- Closes the electrics bay on top of a laboratory cabinet. Service staff take it off with hand tools.
- Datum: middle of the cabinet's front edge, on the seat plane; x to the right, y to the rear.
- The cabinet is 650 mm wide. The seats are flanges 22 mm wide at the front and sides and 15 mm at the rear.
- The rear wall's outer face is at y = 580.9. A fascia stands against the front edge at y = 0.
- M4 threads in the seats at x = ±311, y = 120 and 500.
- An M4 earth stud, its shank pointing down, belongs at x = 130, y = 340.
- The top is wiped with water and 70% ethanol. Water must not run into the rear joint.
- It carries only its own weight.
- 1,000 a year.

The lid needs to cover, shed water and come off easily, so one sheet with one bend is enough. It is 0.91 mm DC01 steel, laser cut, folded and powder coated. That suits 1,000 a year without a press tool.

The top spans the full 650 mm and ends at the fascia. Its front and side edges stay flat because they lie on the seats. At the rear the sheet turns down 12 mm below the seat plane, with 0.3 mm between it and the rear wall. Wiping water then drips off behind the joint, and the fold stiffens the edge with the narrowest seat.

Four 5 mm holes take the M4 screws with 0.5 mm of play all round, which covers the scatter of a folded cabinet. A 4.5 mm hole places the earth stud for welding.

The model, in OpenSCAD:

```openscad
// Lid.

$fn = 96;

T = 0.91;
W = 650;
D = 580;
SCREW_X = W / 2 - 14;
LID_SCREWS = [for (s = [-1, 1], y = [120, 500]) [s * SCREW_X, y]];
LID_STUD = [130, 340];

eps = 0.01;

function arc(centre, r, from, to, n = $fn / 4) =
    [for (i = [0 : n]) let (a = from + (to - from) * i / n) centre + r * [cos(a), sin(a)]];

// Sheet from y = 0 to length, its top at z = t, folded down at the far end to z = -drop.
module fold(length, drop, t, span) {
    bend = [length - 2 * t, -t];
    rotate([90, 0, 90])
        linear_extrude(span, center = true)
            polygon(concat(
                [[length, -drop]],
                arc(bend, 2 * t, 0, 90),
                [[0, t], [0, 0]],
                arc(bend, t, 90, 0),
                [[length - t, -drop]]
            ));
}

module hole(r) {
    translate([0, 0, -eps])
        cylinder(r = r, h = T + 2 * eps);
}

difference() {
    fold(D + 2 * T + 0.3, 12, T, W);
    for (p = LID_SCREWS)
        translate(p) hole(2.5);
    translate(LID_STUD) hole(4.5 / 2);
}
```
